- Purpose: bridge the gap between a hot metal chamber and the plastic deck of a bench heater, and keep spills out of the case.
- Datum, mm: centre of the chamber, z = 0 at the deck's surface.
- Deck: a recess of 121 x 162, 2.5 deep, to be filled flush; inside it an opening of 114 x 120.
- Screws of 2.9 from below at (±38, ±72), through cups in the deck 7 deep and at least 6.4 wide.
- Chamber rim: at z = -5.3, inside 98 x 103, outside 102.7 x 107.7. It runs at up to 105 °C, and 130 °C in a fault.
- A soft seal, 4.5 wide, sits between rim and insert and pushes up with roughly 50 N.
- A heat block and a bar pass down through the middle, together 95 x 100.
- Wiped with ethanol.
- Quantity: 3,000 a year.

The deck's own plastic would soften this close to the chamber, so the bridge needs a material that stays stiff at 130 °C and still insulates. Glass-filled PBT does, and it moulds in one shot.

The frame is 120 × 161 mm, which leaves a 0.5 mm seam all round for sealant, and 2.5 mm thick to lie flush. Its 98 × 103 mm mouth matches the inside of the chamber's rim, so liquid drops into the chamber rather than onto the seal.

A skirt 1.8 mm thick and 6 mm deep runs round the underside, just outside the seal. It places the seal during assembly and stiffens the long sides against its push. It hangs outside the chamber, with about 2.5 mm between them.

Four bosses, 7 mm deep, drop into the deck's cups. Their pilots are 2.4 mm at the mouth, about 0.8 of the screw, to suit brittle glass-filled plastic.

CAD program (CadQuery, mm):

```python
"""Deck insert."""

import cadquery as cq

WALL = 2.5
DRAFT = 1.5
INSERT_W = 120
INSERT_L = 161
INSERT_BOSS = 7
INSERT_SCREWS = [(x, y) for x in (-38, 38) for y in (-72, 72)]
BLOCK_W = 95
BLOCK_L = 76
BAY_PLAY = 0.5  # block bay: 1 larger than the block
BAR_L = 23.5
BAY_W, BAY_L = BLOCK_W + 2 * BAY_PLAY, BLOCK_L + BAR_L + 3 * BAY_PLAY
MOUTH = (BAY_W + 2, BAY_L + 2)
GASKET_W = 4.5


def rounded_rect(width, length, radius):
    return cq.Sketch().rect(width, length).vertices().fillet(radius)


def round_mouth(off):
    """The outline of the chamber's mouth, off it by the given distance."""
    return rounded_rect(*(side + 2 * off for side in MOUTH), 1 + off)


def facing_down(z):
    return cq.Workplane(cq.Plane(origin=(0, 0, z), xDir=(1, 0, 0), normal=(0, 0, -1)))


frame = (
    cq.Workplane("XY", origin=(0, 0, -WALL))
    .placeSketch(rounded_rect(INSERT_W, INSERT_L, 0.6))
    .extrude(WALL, taper=DRAFT)
)
mouth = facing_down(0).placeSketch(round_mouth(0)).extrude(WALL, taper=DRAFT)
frame = frame.cut(mouth)

# a skirt places the gasket and stiffens the frame against it
skirt = facing_down(-WALL).placeSketch(round_mouth(GASKET_W + 2.2)).extrude(6, taper=1)
skirt_bore = facing_down(-WALL).placeSketch(round_mouth(GASKET_W + 0.4)).extrude(6, taper=-1)
frame = frame.union(skirt.cut(skirt_bore))

screws = cq.Workplane("XY", origin=(0, 0, -WALL - INSERT_BOSS)).pushPoints(INSERT_SCREWS)
boss = cq.Solid.makeCone(2.9, 3, INSERT_BOSS)
pilot = cq.Solid.makeCone(1.2, 1.12, 8.3)
frame = frame.union(screws.eachpoint(lambda loc: boss.moved(loc)))
frame = frame.cut(screws.eachpoint(lambda loc: pilot.moved(loc)))

result = frame
```
